- Job: a hanging ear for a toy puppy, 50 to 65 mm long, that flops 5° each way about its root.
- Axes: z out of the head along the root's axis; x up the head's seam. The ear hangs toward 227° from +x.
- Head: two shells close on the root from ±y. Their wall lies between z = −1.75 and −5.65 and has a 12.3 mm hole. A keyway in +x, 3.7 mm wide, reaches 7.9 mm from the axis.
- Pull: 90 N along +z, gripped 32 mm from the root's axis, for ten seconds.
- Twist: 0.34 N·m about the root's axis.
- It is chewed and grabbed, so nothing may come loose.
- Quantity: 100,000 a year.

The pull acts 32 mm off the root, so it pries more than it pulls. The 12 mm peg therefore ends in flanges that are 17 mm long in the direction of hang. They bear on the head 8.5 mm from the axis. The inner flange then holds about 214 N, and the peg bends at 214 × 8.5 / 136 = 13 MPa.

The groove between the flanges is 4.3 mm long on a 3.9 mm wall, which leaves the ear loose enough to flop. A key that reaches 7.4 mm from the axis stops it at 5°. A twist of 0.34 N·m loads the key with 50 N, about 10 MPa.

The ear is a pink ABS shell, 12 mm deep with a 2.2 mm wall. Two 1.4 mm ribs lead the pull from the lobe to the peg. A blind bore of 7.6 mm keeps the peg from being a thick lump that sinks. The groove needs side slides in the mould.

The part in CadQuery (millimetres):

```python
"""Ear left."""

import math
import cadquery as cq

TRUNK_RIB = 1.4
DRAFT, SKIN_DRAFT = 0.7, 1.5
EAR = ((-12, -4), (-11, 4.5), (2, 11), (20, 17), (35, 16), (44, 1), (40, -14.5), (27, -14), (8, -10.5), (-8, -10))
EAR_APEX, EAR_DISH, EAR_HANG = (27, 2), 12, 47
EAR_PEG = 12
EAR_BORE = 7.6
EAR_FLANGE = 17
EAR_GROOVE = (-5.9, -1.6)
EAR_KEY = (7.4, 2.4)
EAR_WALL = 2.2
EAR_LIP = 3
EAR_RIBS = (-3, 3)

SLOPE, LEAN = math.tan(math.radians(DRAFT)), math.tan(math.radians(SKIN_DRAFT))


def turned(profile):
    """The solid that a profile of (radius, z) sweeps round z."""
    return cq.Workplane("XZ").polyline(profile).close().revolve(360, (0, 0, 0), (0, 1, 0))


def rings(rim, apex, high, inset=0.0, full=2.0, swells=(), around=24, count=12):
    """The contours of a smooth mound over the closed outline rim (x, y), highest at apex. full: 2 is elliptic, 4 boxy.
    swells: (x, y, reach in x, reach in y, rise). inset: so far under that skin, and from 1 below the rim."""
    centre = cq.Vector(*apex)
    laps = rim * 3 + rim[:1]  # the middle lap is smooth all round
    steps = [math.dist(a, b) for a, b in zip(laps, laps[1:])]
    outline = cq.Edge.makeSpline([cq.Vector(*p) for p in laps], parameters=[sum(steps[:k]) for k in range(len(laps))])
    spokes = [outline.positionAt((1 + i / around) / 3) - centre for i in range(around)]
    pace = math.sqrt(2 / full)
    last = math.radians(87.5)

    def point(i, t):
        spoke = spokes[i % around]
        p = centre + spoke * (math.sqrt(1 - t ** full) * (1 - LEAN * t * high / spoke.Length))
        z = t * (high + sum(rise * math.exp(-((p.x - x) / a) ** 2 - ((p.y - y) / b) ** 2) for x, y, a, b, rise in swells))
        return cq.Vector(p.x, p.y, z)

    for j in range(count):
        t = math.sin(last * j / (count - 1)) ** pace
        ring = [point(i, t) for i in range(around)]
        normals = [(point(i + 1, t) - point(i - 1, t)).cross(point(i, t + 1e-5) - p).normalized() for i, p in enumerate(ring)]
        ring = [p - n * math.copysign(inset, normals[0].dot(ring[0] - centre)) for p, n in zip(ring, normals)]
        if j == 0:
            ring = [cq.Vector(p.x, p.y, -1.0 if inset else 0.0) for p in ring]
        if j == count - 1:
            level = sum(q.z for q in ring) / around
            ring = [cq.Vector(p.x, p.y, level) for p in ring]
        yield cq.Wire.assembleEdges([cq.Edge.makeSpline(ring, periodic=True, parameters=list(range(around + 1)))])


def mound(*shape, **sizes):
    return cq.Workplane(obj=cq.Solid.makeLoft(list(rings(*shape, **sizes))))


def ear(inset=0.0):
    skin = mound(EAR, EAR_APEX, EAR_DISH, inset, full=2.4, swells=((0, 0, 16, 60, -1.5),))
    return skin.rotate((0, 0, 0), (0, 0, 1), 180 + EAR_HANG)


def hung(z):
    """A workplane at height z that looks down, with x along the hanging ear."""
    angle = math.radians(180 + EAR_HANG)
    return cq.Workplane(cq.Plane((0, 0, z), (math.cos(angle), math.sin(angle), 0), (0, 0, -1)))


def make_ear_left():
    low, top = EAR_GROOVE
    r, flare = EAR_PEG / 2, 0.25
    post = turned([(0, low), (r + flare, low), (r, low + flare), (r, top - flare), (r + flare, top), (0, top)])
    key = cq.Workplane("XY", origin=(0, 0, low)).box(EAR_KEY[0], EAR_KEY[1], top - low, centered=(False, True, False))

    root = hung(EAR_DISH).slot2D(EAR_FLANGE + 0.4, EAR_PEG + 1.2).extrude(EAR_DISH - top, taper=DRAFT)
    flange = hung(low).slot2D(EAR_FLANGE, EAR_PEG + 0.8).extrude(EAR_LIP, taper=DRAFT)
    peg = post.union(key).union(root).union(flange)

    depth = EAR_DISH - 0.4
    g = SLOPE * depth
    for y in EAR_RIBS:
        rib = hung(EAR_DISH).center(EAR_APEX[0], y).rect(2 * EAR_APEX[0] + 2 * g, TRUNK_RIB + 2 * g).extrude(depth, taper=DRAFT)
        peg = peg.union(rib)

    bottom = low - EAR_LIP
    wide = EAR_BORE / 2 + SLOPE * (EAR_DISH - bottom)
    peg = peg.cut(turned([(0, bottom), (wide, bottom), (EAR_BORE / 2, EAR_DISH), (0, EAR_DISH)]))

    above = cq.Workplane("XY").box(400, 400, 200, centered=(True, True, False))
    return ear().cut(ear(EAR_WALL).cut(peg)).union(peg.cut(above))


result = make_ear_left()
```
